Design the body that carries the upright tool drive at the end of a palletizing arm, 300 a year. From the wrist pivot, the forearm's hub reaches 60 mm to each side, and on its shaft a 32012 bearing (95 mm outside) stands from 84 to 107 mm out on each side. The tool axis is 270 mm ahead. There a servo motor (130 mm square, 110 mm spigot, four M8 on 145 mm) stands with its flange 52 mm below the pivot, and a reducer (160 mm spigot, 192 mm flange, eight M8 on 177 mm) hangs with its flange 119 mm below. A levelling rod joins 600 mm from the pivot, 29° above level toward the front, in a plane 141 mm to one side, on a flanged 50 mm pin with six M8 on 82 mm. Inboard of each bearing, from 70 to 80 mm out, stands a shaft seal, also 95 mm outside. An M10x1 nipple in the body's side greases the reducer from above its flange, two clips on M4 screws hold a hose and a cable between the prongs, and an 8 mm gauge pin enters from below, 109 mm behind the tool axis, to set the drive's zero. The tool axis carries 104 kg and the rod up to 6 kN either way; the air is full of abrasive dust.

The load hangs 0.27 m ahead of the pivot: 104 x 9.81 x 0.27 = 275 N m, which only the rod keeps from tipping. One ductile iron casting therefore joins fork, drive housing and rod arm without a bolted joint between them. It is sand cast with cores and machined.

Two prongs stand 128 mm apart, which leaves 4 mm on each side of the forearm's hub. Their outer faces lie at 115 mm, so each bearing sits 8 mm deep, with room for a cap's spigot.

A bowl 224 mm wide, well rounded at one front corner, holds motor and reducer on one axis. The rod arm rises beside the motor in a plane 89 mm off the middle and clears it by 6 mm. It is 36 mm thick, pocketed to a 22 mm web and pierced by a window to save weight at the arm's end. Since it overhangs the motor's seat, that face is machined from below through the bore.

The part in CadQuery (millimetres):

```python
"""Wrist body."""

import math
import cadquery as cq

HORN_L = 600
HORN_ANGLE = 151
TOOL_X = -270
DRAFT, STOCK, LEAD = 1.5, 3, 1  # of castings; machining stock; lead-in chamfer
BEARING_FIT = 0.03
ZERO_D = 8  # two such holes across each driven joint line up at its zero, and take a spring-loaded gauge pin
HOLD_D = 6  # holes by which large pieces are screwed to the mill's table
PITCH = {4: 0.7, 6: 1, 8: 1.25}
BOSS_R = 57
BOSS_HALF = 23
HORN_Y = 89
PIN_D = 50
PIN_PCD = 82
WRIST_PCD = 111
CAP_SCREWS = 6
MAIN_BEARING_D = 95
WRIST_FORK_Y = 64
WRIST_Y = 115
WRIST_R = 64
BOWL_R = 112
WRIST_SIDE = [(-400, -117), (-136, -117, 60), (24, -52), (-32, 51), (-205, -43, 80), (-400, -43)]
HORN = [(-572, 262), (-372, -62), (-60, -40), (-30, 24), (-492, 335)]
HORN_WINDOW = [(-525, 307, 34), (-305, -48), (-64, -48)]
HORN_POCKET = [(-531, 218, 8), (-372, -39), (-150, -39), (-72, 38), (-458, 297, 8)]
HORN_HALF, HORN_WEB, WRIST_GAP_X = 18, 11, -150
WRIST_MOTOR_Z = -52
WRIST_ROOM_Z = -72
WRIST_SEAT_Z = -119
RV4_FLANGE_D = 192
RV4_SPIGOT_D = 160
RV4_PCD = 177
MOTOR_SQUARE, MOTOR_SPIGOT, MOTOR_PCD = 130, 110, 145
X, Y, Z = cq.Vector(1, 0, 0), cq.Vector(0, 1, 0), cq.Vector(0, 0, 1)
SLOPE = math.tan(math.radians(DRAFT))
SIDES = (-1, 1)


def facing(at, up):
    """A workplane across the arm or the tool axis, whose normal points along up."""
    return cq.Workplane(cq.Plane(at, X, up))


def outline(plane, corners):
    """A closed wire through corners (u, v) or (u, v, radius)."""
    points, bends = [cq.Vector(c[0], c[1]) for c in corners], []
    for before, at, after, corner in zip([points[-1], *points], points, [*points[1:], points[0]], corners):
        if len(corner) == 3:
            a, b, r = (before - at).normalized(), (after - at).normalized(), corner[2]
            half = a.getAngle(b) / 2
            bends.append([at + a * (r / math.tan(half)), at + (a + b).normalized() * (r / math.sin(half) - r), at + b * (r / math.tan(half))])
        else:
            bends.append([at])
    wire = plane.moveTo(bends[0][-1].x, bends[0][-1].y)
    for bend in [*bends[1:], bends[0]]:
        wire = wire.lineTo(bend[0].x, bend[0].y)
        if len(bend) == 3:
            wire = wire.threePointArc((bend[1].x, bend[1].y), (bend[2].x, bend[2].y))
    return wire.close()


def drafted(corners, y, depth, edge=0):
    """An outline of the side view at y that narrows by the draft toward -y, where its edge is rounded."""
    part = outline(cq.Workplane("XZ", origin=(0, y, 0)), corners).extrude(depth, taper=DRAFT)
    return part.faces("<Y").edges().fillet(edge) if edge else part


def boss(point, r, half, y=0, edge=3):
    """A cast boss across the arm, with draft both ways from the parting at y."""
    end = r - half * SLOPE
    profile = [(0, y - half), (end, y - half, edge), (r, y), (end, y + half, edge), (0, y + half)]
    return outline(cq.Workplane("XY", origin=(point[0], 0, point[1])), profile).revolve(360, (0, 0), (0, 1))


def seat(plane, at, d, depth):
    """A bore with a lead-in chamfer, along the second axis of the named plane."""
    r, lead = d / 2, math.copysign(LEAD, depth)
    return (
        cq.Workplane(plane, origin=at)
        .polyline([(0, 0), (r + LEAD, 0), (r, lead), (r, depth), (0, depth)])
        .close()
        .revolve(360, (0, 0), (0, 1))
    )


def tapped(places, d, depth, pitch=0):
    """Tapped holes, each with the deeper hole that is drilled before the tap."""
    pitch = pitch or PITCH[d]
    return places.cboreHole(round(d - pitch + 0.01, 1), d, depth, depth + 3 * pitch)


HORN_TIP = (HORN_L * math.cos(math.radians(HORN_ANGLE)), HORN_L * math.sin(math.radians(HORN_ANGLE)))
TOOL_ZERO_R = 109

# horn: a cast plate with draft both ways from its parting, pocketed from both sides
horn = drafted(HORN, HORN_Y, HORN_HALF, 4)
horn = horn.union(horn.mirror("XZ", (0, HORN_Y, 0)))
for tool in (
    drafted(HORN_POCKET, HORN_Y + HORN_HALF, HORN_HALF - HORN_WEB, 3),
    drafted(HORN_WINDOW, HORN_Y + HORN_HALF, HORN_HALF),
):
    horn = horn.cut(tool).cut(tool.mirror("XZ", (0, HORN_Y, 0)))

# casting
front = TOOL_X - BOWL_R
bowl = outline(
    cq.Workplane("XY", origin=(0, 0, -200)),
    [(front, -BOWL_R, BOWL_R), (100, -BOWL_R), (100, BOWL_R), (front, BOWL_R, 12)],
).extrude(300)
fork_gap = (
    cq.Workplane("XY")
    .box(400, 2 * WRIST_FORK_Y, 300, centered=(True, True, False))
    .edges("|Z")
    .fillet(30)
    .translate((WRIST_GAP_X + 200, 0, -200))
)
motor_room = (
    cq.Workplane("XY")
    .box(200, MOTOR_SQUARE + 8, 100 - WRIST_MOTOR_Z - STOCK, centered=(True, True, False))
    .edges("|Z")
    .fillet(16)
    .translate((TOOL_X + 90, 0, WRIST_MOTOR_Z + STOCK))
)
wrist = (
    outline(cq.Workplane("XZ"), WRIST_SIDE)
    .extrude(BOWL_R + 1, both=True)
    .intersect(bowl)
    .union(horn)
    .union(boss(HORN_TIP, BOSS_R, BOSS_HALF + STOCK, HORN_Y))
    .union(boss((0, 0), WRIST_R + 3, WRIST_Y + STOCK))
    .cut(fork_gap)
    .cut(motor_room)
    .cut(facing((TOOL_X, 0, WRIST_MOTOR_Z + STOCK), Z).circle(87).extrude(14))
    .union(facing((TOOL_X, 0, WRIST_SEAT_Z - STOCK), Z).circle(RV4_FLANGE_D / 2 + 3).extrude(10))
)

# cored rooms
r, top = RV4_SPIGOT_D / 2 - STOCK, MOTOR_SPIGOT / 2 - STOCK
tool_room = outline(
    cq.Workplane("XZ", origin=(TOOL_X, 0, 0)),
    [(0, -140), (r, -140), (r, WRIST_ROOM_Z, 5), (top, WRIST_ROOM_Z), (top, -40), (0, -40)],
).revolve(360, (0, 0), (0, 1))
wrist = wrist.cut(tool_room).cut(
    cq.Workplane("XZ").circle(MAIN_BEARING_D / 2 - STOCK).extrude(WRIST_Y + 10, both=True)
)

# seats of the tool's gear and motor
gear_face = facing((TOOL_X, 0, WRIST_SEAT_Z), -Z)
motor_face = facing((TOOL_X, 0, WRIST_MOTOR_Z), Z)
wrist = (
    wrist.cut(gear_face.circle(RV4_FLANGE_D / 2 + 5).extrude(STOCK + 1))
    .cut(motor_face.circle(85).extrude(STOCK + 1))  # under the horn: faced from below, through its bore
    .cut(seat("XZ", (TOOL_X, 0, WRIST_SEAT_Z), RV4_SPIGOT_D, 28))
    .cut(seat("XZ", (TOOL_X, 0, WRIST_ROOM_Z), MOTOR_SPIGOT, 24))
)
wrist = tapped(wrist.copyWorkplane(gear_face).polarArray(RV4_PCD / 2, 22.5, 360, 8), 8, 18)
wrist = tapped(wrist.copyWorkplane(motor_face).polarArray(MOTOR_PCD / 2, 45, 360, 4), 8, 10)

# prongs with the seats of the main bearings, and the screws of their caps
for way in SIDES:
    at = (0, way * WRIST_Y, 0)
    prong_face = facing(at, Y * way)
    wrist = wrist.cut(prong_face.circle(WRIST_R + 6).extrude(STOCK + 1))
    wrist = wrist.cut(seat("XY", at, MAIN_BEARING_D - BEARING_FIT, -way * (WRIST_Y - WRIST_FORK_Y + 1)))
    wrist = tapped(wrist.copyWorkplane(prong_face).polarArray(WRIST_PCD / 2, 90, 360, CAP_SCREWS), 6, 15)

# the horn's boss, which carries a rod on a flanged pin
pin_at = (HORN_TIP[0], HORN_Y - BOSS_HALF, HORN_TIP[1])
pin_face = facing(pin_at, -Y)
pin_back = facing((HORN_TIP[0], HORN_Y + BOSS_HALF, HORN_TIP[1]), Y)
wrist = (
    wrist.cut(pin_face.circle(BOSS_R + 3).extrude(STOCK + 1))
    .cut(pin_back.circle(BOSS_R + 3).extrude(STOCK + 1))
    .cut(seat("XY", pin_at, PIN_D, 2 * BOSS_HALF - 0.8))
    .cut(pin_back.circle((PIN_D + 1) / 2).extrude(-1))
)
wrist = tapped(wrist.copyWorkplane(pin_face).polarArray(PIN_PCD / 2, 30, 360, 6), 8, 17)

# holding holes
for way in SIDES:
    wrist = wrist.copyWorkplane(facing((-110, way * BOWL_R, -55), Y * way)).hole(HOLD_D, 52)
for x, z in ((-470, 215), (-392, 30)):
    wrist = wrist.copyWorkplane(facing((x, HORN_Y + HORN_WEB, z), Y)).hole(HOLD_D, 25)
wrist = (
    wrist.copyWorkplane(facing((WRIST_GAP_X - 11, 0, WRIST_MOTOR_Z + STOCK), Z))
    .pushPoints([(0, way * y) for way in SIDES for y in (14, 32, 50)])
    .hole(HOLD_D, 72)
)

# clips, grease nipple and zero hole
clips = cq.Workplane("YZ", origin=(WRIST_GAP_X, 0, -75))
wrist = tapped(wrist.copyWorkplane(clips).pushPoints([(way * 20, 0) for way in SIDES]), 4, 8)
nipple = facing((TOOL_X + 35, BOWL_R, -85), Y)
wrist = wrist.copyWorkplane(nipple).hole(6, 48)
wrist = tapped(wrist.copyWorkplane(nipple), 10, 12, 1)
wrist = wrist.copyWorkplane(facing((TOOL_X + TOOL_ZERO_R, 0, WRIST_SIDE[0][1]), -Z)).hole(ZERO_D, 16)

result = wrist
```
